Base plate of a driverless tote carrier. Pairs are X/Y, mm, from midway between the drive wheels; X toward the front end, though it travels toward −X.

- Edge carries a skirt: ends ±457 (radius 897), corners radius 127, sides ±312 there, widening 1.5° inward.
- Clear: tyres and gearboxes, X ±77 beyond Y ±236; casters, 127 across, ±330/±160; camera view, 75 across, 0/0.
- Uprights' feet, 8 thick, 6 deep (8 if shorter than 40). Along X, 40 long: ±150/±230, ±290/±48, −220/±277; 20 long: ±126/±277. Along Y, 40: ±252/±225; 12: 410/−237, 410/−123, 415/173, 415/217, −410/237, −415/−173, −415/−217, −433/±135.
- Round feet: 12 at ±185/±297, ±423/±82, 162/±186.5; 32 at 160/±258.
- M5 screws: ±71/±70, −235/26, −235/−44, −92/26, −92/−44, 132/±203, 192/±203, −421/±14, 385/−70. A 20 x 3 strap passes at 406.5/−70.
- Posts, M10 from below, flush: 276/±245, −222/±155; together 550 N·m about X.
- Indoors; 1,000 yearly.

Nearly every requirement is a position, so one flat plate that locates all the feet does most of the work. I laser-cut it from 8 mm S235, which welds readily to the uprights.

The slots are 0.2 mm larger than the feet. The long feet, 6 mm deep, end 2 mm inside the plate, which leaves room for a weld from below. M5 screws get at least 7 mm of engagement, so no nuts are needed underneath. The M10 countersinks are 22.4 mm across and 5.7 mm deep, and leave 2.3 mm of straight hole above the cone.

The wheel openings run to X ±94, which leaves 17 mm to the tyre. They begin at Y ±233, 3 mm short of the gearbox, so it has no ledge to land on. Caster holes of 134 mm leave 3.5 mm round the sweep, and the camera looks through an 80 mm hole.

The part in build123d (millimetres):

```python
"""Floor plate."""

import math
from build123d import *

NOSE, HALF, CORNER, NOSE_R, SIDE_TAPER = 460, 315, 130, 900, 1.5
WALL = 3
POCKET_Y = -180
POCKET_X = 417
POCKET_PITCH = 114
WELL_Y = 195
WELL_X = 422
WELL_PITCH = 44
SCREW_WELL_X = 440
SCREW_WELL_YS = (-135, 135)
ARCH_Y = 281
EAR_X = 126
PLATE = 8
SKIRT_T = 3
TAB = 40
TAB_PLAY = 0.2
WEB_Y = 226
WEB_TAB = 150
WALL_X = 248
WALL_TAB = 225
RIB_Y = 44
RIB_TAB = 290
WHEEL_GAP, CAMERA_HOLE = 94, 80
WHEEL_GAP_Y = WEB_Y + PLATE - 1  # the floor ends under the web, and leaves no ledge beside the reducer's flange
COVER_POST_D, COVER_POSTS = 12, [(185, -297), (423, -82), (423, 82), (185, 297)]
LUG_W, ARCH_LUG_W = 12, 20
FASCIA_LUGS = [(x - WALL, y + side * pitch / 2) for x, y, pitch in ((POCKET_X, POCKET_Y, POCKET_PITCH), (WELL_X, WELL_Y, WELL_PITCH)) for side in (-1, 1)]
KEY_LUG = FASCIA_LUGS[0]  # its place is used again at the rear, turned about the middle
REAR_LUGS, TALL_LUGS = [KEY_LUG, *FASCIA_LUGS[2:]], [(SCREW_WELL_X - WALL, y) for y in SCREW_WELL_YS]
RISERS = [(276, -245), (276, 245), (-222, -155), (-222, 155)]
CASTER_X = 330
CASTER_Y = 160
CASTER_SWING = 134
PIVOT_X = -220
ROCKER_Y = 246
ROCKER_T = 24
SPRING_X = 160
BOSS_D = 32
BATTERY_X = 162
STRAP_W = 60
STRAP_Y = 186.5
BATTERY_SCREW_Y = 203
STAND_SCREWS = (142, 140)
TRAY_SCREWS = [(-235, 26), (-92, 26), (-92, -44), (-235, -44)]
FUSE_FOOT_SCREWS = [(421, -14), (421, 14)]
DRAG_AT, DRAG_W, DRAG_T, DRAG_DROP = (385, -70), 20, 3, 20  # the strap that drains static; it passes the floor so far ahead of its screw
Z = Vector(0, 0, 1)
CLEAR = {3: 3.4, 4: 4.5, 5: 5.5, 6: 6.6, 8: 9, 10: 11}  # ISO 273 medium
SINK_D = 22.4  # ISO 10642 M10


def polar(r, angle):
    return Vector(r * math.cos(math.radians(angle)), r * math.sin(math.radians(angle)))


def corner_arc(nose=NOSE, half=HALF, corner=CORNER):
    """The centre of the plan's front left corner, and the angle at which the nose arc meets it."""
    nose_r = NOSE_R - NOSE + nose
    angle = math.degrees(math.asin((half - corner) / (nose_r - corner)))
    return Vector(nose - nose_r, 0) + polar(nose_r - corner, angle), angle


def inset(by):
    return NOSE - by, HALF - by, CORNER - by


def plan(nose, half, corner, start=0):
    """One end of the base seen from above, from x = start to the nose."""
    centre, meet = corner_arc(nose, half, corner)
    a, b, c = (centre + polar(corner, angle) for angle in (meet, 50, 90 - SIDE_TAPER))
    d = Vector(start, c.Y + (c.X - start) * math.tan(math.radians(SIDE_TAPER)))
    right_a, right_b, right_c, right_d = (Vector(p.X, -p.Y) for p in (a, b, c, d))
    with BuildSketch() as sketch:
        with BuildLine():
            Polyline(c, d, right_d, right_c)
            ThreePointArc(right_c, right_b, right_a)
            ThreePointArc(right_a, (nose, 0), a)
            ThreePointArc(a, b, c)
        make_face()
    return sketch.face()


def facing(at, z, x=None):
    """A place whose Z axis points along z."""
    return Location(Plane(origin=at, x_dir=x, z_dir=z))


def holes(d, places, plane=Plane.XY):
    """Through holes square to a plane."""
    with Locations(*[plane.location * Pos(u, v) for u, v in places]):
        Hole(d / 2)


def grid(dx, dy, x=0, y=0):
    """The corners of a rectangle, or the ends of a line, about (x, y)."""
    return sorted({(x + i * dx / 2, y + j * dy / 2) for i in (-1, 1) for j in (-1, 1)})


def turned_about(places):
    return [(-x, -y) for x, y in places]


def both_ends(places):
    return places + turned_about(places)


BATTERY_SCREWS, STRAP_POSTS = grid(STRAP_W, 2 * BATTERY_SCREW_Y, BATTERY_X), grid(0, 2 * STRAP_Y, BATTERY_X)
SPRING_RODS = grid(0, 2 * ROCKER_Y + ROCKER_T, SPRING_X)

slots = [(TAB, PLATE, grid(2 * WEB_TAB, 2 * WEB_Y + PLATE)), (PLATE, TAB, grid(2 * WALL_X + PLATE, 2 * WALL_TAB)),
         (TAB, PLATE, grid(2 * RIB_TAB, 2 * RIB_Y + PLATE)), (TAB, PLATE, grid(0, 2 * ARCH_Y - PLATE, PIVOT_X)),
         (ARCH_LUG_W, PLATE, grid(2 * EAR_X, 2 * ARCH_Y - PLATE)), (PLATE, LUG_W, [(x - PLATE / 2, y) for x, y in FASCIA_LUGS]),
         (PLATE, LUG_W, turned_about([(x - PLATE / 2, y) for x, y in REAR_LUGS + TALL_LUGS])),
         (PLATE, DRAG_W + 2, [(DRAG_AT[0] + DRAG_DROP + DRAG_T / 2, DRAG_AT[1])])]
with BuildPart() as floor:
    with BuildSketch():
        add(plan(*inset(SKIRT_T)))
        mirror(about=Plane.YZ)
        with Locations(*grid(0, 2 * HALF)):
            RectangleRounded(2 * WHEEL_GAP, 2 * (HALF - WHEEL_GAP_Y), 10, mode=Mode.SUBTRACT)
        for long, wide, places in slots:
            with Locations(*places):
                Rectangle(long + TAB_PLAY, wide + TAB_PLAY, mode=Mode.SUBTRACT)
    extrude(amount=PLATE, dir=Z)
    holes(CASTER_SWING, grid(2 * CASTER_X, 2 * CASTER_Y))
    holes(CAMERA_HOLE, [(0, 0)])
    holes(COVER_POST_D + TAB_PLAY, both_ends(COVER_POSTS) + STRAP_POSTS)
    holes(5, grid(*STAND_SCREWS) + TRAY_SCREWS + BATTERY_SCREWS + turned_about(FUSE_FOOT_SCREWS) + [DRAG_AT])
    holes(BOSS_D + TAB_PLAY, SPRING_RODS)
    with Locations(*[facing((x, y, 0), -Z) for x, y in RISERS]):
        CounterSinkHole(CLEAR[10] / 2, SINK_D / 2, counter_sink_angle=90)

result = floor.part
```
